A powered thumb swings round the edge of a prosthetic palm on this post. It turns 95° on two 4 mm steel pins, one pressed 3.5 mm into each end, between thrust faces 43.3 mm apart.

Datum is the post's lower end, on the swing axis. A worm wheel, 13.5 mm across and 5 mm wide, sits at 0 to 5 mm and must not slip; its bore can have any shape. The thumb's block straddles the post with a 7.7 mm slot, bears on a face 3.8 mm in front of the axis, and is held by an M3 screw at 35.5 mm.

Two 0.5 mm leads cross the front of the post between 20 and 29 mm up, coming within 1.7 mm of the axis.

A sideways push of 100 N on the thumb's tip twists the post with 8.6 N m between block and wheel. Sweat and splashes. 200 a year.

Twist decides this part: 8.6 N m has to travel from the thumb's seat down to the wheel. I mill it from 7075-T6 as a post 7.6 mm square and 43.1 mm long, which leaves 0.2 mm of end float.

The leads need the front of the post, so I cut a neck there, back to 1.4 mm in front of the axis. The remaining 5.2 x 7.6 mm sees about 180 MPa in torsion, against roughly 290 at yield. The neck runs out in slopes with 3.5 mm radii.

For the wheel I make the foot a 6.5 mm square. A round seat would leave the whole torque to glue or a small key; the square carries it on its faces. The shoulder above is 5.2 mm up, so the wheel isn't pinched.

The pins' holes are reamed from the two ends, and a 3.2 mm cross hole takes the thumb's screw. Left bare, the aluminium could pit in sweat that gets in, the more so beside the steel pins, and that would miss the brief. So I have the post anodised and sealed, about 0.01 mm thick; its sizes are those over the coat. The pins' holes are masked below their lead-ins to keep their press fit. There they stay bare against the steel, so the pins are pressed in with retaining compound, filled to the mouth, to keep sweat out.

The part in FreeCAD (millimetres):

```python
"""Thumb carrier. Its z is the swing axis, its x points to the thumb. The post's lower end, the brief's datum, is at z = 6.5."""
# Anodised and sealed, 0.01 thick, with these sizes over the coat. The pins' holes are masked below their lead-ins, and the pins pressed in with retaining compound.

import math
import FreeCAD as App
import Part
from FreeCAD import Vector

THUMB_X = 28.5
THUMB_REACH = 20.5
END_FLOAT = 0.2
LEAD_IN = 0.3
WHEEL_WIDTH = 5
LEAD_FLOOR = 8.7
THUMB_SEAT = -16.7
THUMB_SCREW_Y = 13.5
WORM_X = 9
PIVOT_D = 4
PIVOT_DEPTH = 3.5
CARRIER_WIDTH, CARRIER_TOP = 7.6, 49.6
SQUARE, SQUARE_R, CARRIER_NECK = 6.5, 0.6, 1.4  # foot and neck yield at 14 N m; 100 N sideways on the open thumb gives 8.6
CARRIER_FOOT, CARRIER_FRONT = WORM_X - WHEEL_WIDTH / 2, THUMB_REACH + THUMB_SEAT
WORM_BOX_TOP = 15


def blind_hole(d, pilot, mouth, end, past):
    """Tapped or reamed to its end; the pilot drill goes past it, and leaves its point."""
    way = end - mouth
    depth = way.Length
    way.normalize()
    bore = Part.makeCylinder(d / 2, depth, mouth, way)
    drill = Part.makeCylinder(pilot / 2, depth + past, mouth, way)
    point = Part.makeCone(pilot / 2, 0, pilot / 2 / math.tan(math.radians(70)), mouth + way * (depth + past), way)
    return bore.multiFuse([drill, point]).removeSplitter()


def lead_in(d, mouth, inward, size=LEAD_IN):
    return Part.makeCone(d / 2 + size, d / 2 - size, 2 * size, mouth, inward)


seat = THUMB_X + LEAD_FLOOR
bottom = CARRIER_FOOT + WHEEL_WIDTH + END_FLOAT
side = [(-CARRIER_FRONT, bottom), (CARRIER_FRONT, bottom), (CARRIER_FRONT, WORM_BOX_TOP), (CARRIER_NECK, WORM_BOX_TOP + 3), (CARRIER_NECK, seat - 2), (CARRIER_FRONT, seat),
        (CARRIER_FRONT, CARRIER_TOP), (-CARRIER_FRONT, CARRIER_TOP)]
profile = Part.makePolygon([Vector(x, -CARRIER_WIDTH / 2, z) for x, z in [*side, side[0]]])
carrier = Part.Face(profile).extrude(Vector(0, CARRIER_WIDTH, 0))
neck_ends = [Vector(CARRIER_NECK, 0, z) for z in (WORM_BOX_TOP + 3, seat - 2)]
carrier = carrier.makeFillet(3.5, [e for e in carrier.Edges if any((e.CenterOfMass - p).Length < 1e-4 for p in neck_ends)])

# square foot
foot = Part.makeBox(SQUARE, SQUARE, WORM_BOX_TOP - CARRIER_FOOT, Vector(-SQUARE / 2, -SQUARE / 2, CARRIER_FOOT))
foot = foot.makeFillet(SQUARE_R, [e for e in foot.Edges if e.BoundBox.ZLength > 1])
carrier = carrier.fuse(foot).removeSplitter()

for end, inward in ((CARRIER_FOOT, 1), (CARRIER_TOP, -1)):
    mouth = Vector(0, 0, end)
    carrier = carrier.cut(blind_hole(PIVOT_D, PIVOT_D - 0.2, mouth, Vector(0, 0, end + inward * (PIVOT_DEPTH + 0.2)), 0.6))
    carrier = carrier.cut(lead_in(PIVOT_D, mouth, Vector(0, 0, inward)))
carrier = carrier.cut(Part.makeCylinder(3.2 / 2, 20, Vector(-10, 0, THUMB_X + THUMB_SCREW_Y), Vector(1, 0, 0)))

result = carrier.removeSplitter()
Part.show(result)
```
